A valve actuator's pinion must stop after exactly 90°. Your part sits on it and meets two M8 screws. Looking down the axis, the screws come from the front, 15 mm to the right and left of centre, and their tips end 15 mm in front of it. The right one stops the valve shut, the left one open, after an anticlockwise turn.

The pinion offers a square seat, 20.5 mm across with R5 corners and 7.7 mm high, above a 25 mm shoulder. One corner is cut back to 11.3 mm from the axis. With the valve shut it points to the back right. A washer bears on your part, 8 mm above the shoulder. The screws' centre lines lie 6 mm above the shoulder.

With the screws taken out, it must turn all round within a radius of 24.5 mm.

Each stop brings 9.2 kN, 365,000 times each way. We make 5,000 a year.

Two arms on one hub do the work. In the shut position the first arm's face lies 15 mm in front of the axis, against the right screw. The second is its mirror image about the diagonal, so after 90° it meets the left screw in the same way.

The arms reach 23.1 mm from the axis and clear the 24.5 mm limit. An R9 curve joins each face to the 17.5 mm hub radius, where the arm bends.

The hole follows the pinion's square with 0.2 mm of play. One corner is cut short to match the pinion's, so the cam fits one way only. The round corners matter, because the torque presses there. I estimate 780 MPa at that place, against about 855 that hardened C45 bears for this life, so it needs a test.

The short corner needs round edges too. A plain flat 11.4 mm from the axis, with the same play as the sides, would meet them in two sharp edges, about 0.5 mm from where the torque presses, and the cam could crack from them. So the flat lies 11.8 mm from the axis, and both its edges are rounded to R2. That clears the edges of the pinion's short corner by 0.1 mm. The pinion's other corners reach 12.4 mm, so the cam still fits one way only. My 780 MPa is for the R5 corners. At R2 the stress may be higher, so the test must take in this corner.

The cam is milled from bar, 8 mm thick, then broached, hardened, tumbled and nickel plated.

CAD program (OpenSCAD, mm):

```openscad
// Stop cam.

$fn = 96;

PINION_NECK_D = 25;
CAM_T = 8;
CAM_R = 17.5;
CAM_FACE = 15;
CAM_REACH = 18;
// one corner of the square is cut back, so that the cam fits one way only
CAM_SQUARE = 20.5;
CAM_KEY = 0.8;
CAM_PLAY = 0.2;
CAM_KEY_R = 2;  // rounds the edges of that cut; the pinion's corner is cut back 0.4 further, to clear them
CAM_CORNER = 5;  // the other corners are round: the stops' thrust would crack the cam from a sharp one

function arc(r, from, to) =
    let (n = ceil($fn * abs(to - from) / 360))
    [for (i = [0:n]) let (a = from + (to - from) * i / n) r * [cos(a), sin(a)]];

module cam_square(play = 0) {
    corner = CAM_CORNER + play / 2;
    offset(r = CAM_KEY_R) offset(delta = -CAM_KEY_R)
        intersection() {
            offset(r = corner) offset(delta = -corner)
                square(CAM_SQUARE + play, center = true);
            rotate(45)
                translate([-CAM_KEY / 2, 0])
                    square([PINION_NECK_D - CAM_KEY + play, PINION_NECK_D + play], center = true);
        }
}

// A hub with two arms; each arm's face meets one stop screw.
module cam_outline() {
    heel = [CAM_REACH, -7];
    touch = atan2(heel[1], heel[0]) + acos(CAM_R / norm(heel));
    neck = asin(CAM_FACE / CAM_R);
    offset(r = -9) offset(delta = 9)  // necks of the arms
        offset(r = 0.8) offset(delta = -0.8)  // tips of the arms
            polygon(concat(
                [heel, [CAM_REACH, -CAM_FACE]],
                arc(CAM_R, -neck, neck - 270),
                [[-CAM_FACE, CAM_REACH], [heel[1], heel[0]]],
                arc(CAM_R, 90 - touch, touch)
            ));
}

linear_extrude(CAM_T)
    difference() {
        cam_outline();
        cam_square(CAM_PLAY);
    }
```
